Robot arms with different feet are to be mounted on the same carriage. This piece goes between them, and a new arm should need only a new one of these. 60 a year.

Datum: the arm's vertical axis, angles from the x axis.
- Arm above: foot Ø320, four M16 screws on a 280 mm circle at 45°, reaching 20 mm below the foot. Two 10 mm dowels at x = ±135.
- Carriage below: a round recess of Ø322 with eight M12 threads on a 210 mm circle, the first at 22.5°. The steel there is 22 mm thick, and the arm's two dowels run on 14 mm into it.
- The arm's foot is flat and covers everything, so nothing may stand above the top face but the two dowels, which reach 12 mm into it.
- Load: up to 9.8 kN down and 2.2 kN m tipping, reversing all day.
- It sits tight on its dowels and must still come off for service.

Two bolt circles that don't coincide call for a disc thick enough to hold threads for one and sunk heads for the other. It is cut from 25 mm S355 plate and ground on both faces to 24 mm, so the arm stands square.

The M16 threads go right through and give the screws 20 mm of engagement. Tipping loads the worst one with 4 x 2,200/(4 x 0.28) = 7.9 kN, and the worst M12 with 5.2 kN; both are well below normal preload.

M12 heads sit in counterbores 13 mm deep, 1 mm below the face, with 11 mm of steel under them.

The dowel holes are reamed together with the carriage's, so the two line up, but only as a pair. A later disc for a new arm can't count on the old holes: it is screwed on, and fresh dowel holes are reamed through it into the carriage, clear of the old ones. A new arm thus takes that work on the carriage as well as a new disc, and that misses the brief. To meet it, the holes must no longer be reamed together: the disc gets its two on its own, and the carriage gets one 10 mm hole and, for the other dowel, a slot along x, 10 mm wide to the same fit. The slot takes up any error in the spacing and still holds the angle, so every later disc with dowels at x = ±135 fits the carriage as it stands. Where a new foot has no holes for them, these dowels end below the top face, and the disc carries others for the foot. Four M8 threads let screws jack the disc off its dowels. The middle has a 140 mm bore.

The part in FreeCAD (millimetres):

```python
"""Arm adapter."""

import math
import FreeCAD as App
import Part
from FreeCAD import Vector

ADAPTER_D = 320
ADAPTER_T = 24
ADAPTER_PCD = 210
ARM_PCD = 280
ARM_DOWEL_X = 135
CLEAR = {4: 4.5, 5: 5.5, 6: 6.6, 8: 9, 10: 11, 12: 13.5, 16: 17.5, 20: 22}
SINK = {10: (17.5, 11), 12: (20, 13)}  # counterbores: across, deep
Z = Vector(0, 0, 1)


def circle_of(pcd, count=4, first=45):
    return [(pcd / 2 * math.cos(a), pcd / 2 * math.sin(a), 0) for a in (math.radians(first + 360 * k / count) for k in range(count))]


def boss(points, way, d, length):
    """A cylinder from each point along way."""
    return [Part.makeCylinder(d / 2, length, Vector(*p), way) for p in points]


ADAPTER_SCREWS = circle_of(ADAPTER_PCD, 8, 22.5)
ARM_DOWELS = [(-ARM_DOWEL_X, 0, 0), (ARM_DOWEL_X, 0, 0)]
ADAPTER_JACKS = circle_of(ADAPTER_PCD, 4, 0)

part = Part.makeCylinder(ADAPTER_D / 2, ADAPTER_T)
part = part.cut(Part.makeCylinder(140 / 2, ADAPTER_T))
part = part.cut(boss(ADAPTER_SCREWS, Z, CLEAR[12], ADAPTER_T))
part = part.cut(boss([(x, y, ADAPTER_T - SINK[12][1]) for x, y, _ in ADAPTER_SCREWS], Z, SINK[12][0], SINK[12][1]))
part = part.cut(boss(circle_of(ARM_PCD), Z, 16, ADAPTER_T))  # the arm's foot: four M16 on PCD 280
part = part.cut(boss(ARM_DOWELS, Z, 10, ADAPTER_T))
part = part.cut(boss(ADAPTER_JACKS, Z, 8, ADAPTER_T))  # to jack it off its dowels

result = part.removeSplitter()
Part.show(result)
```
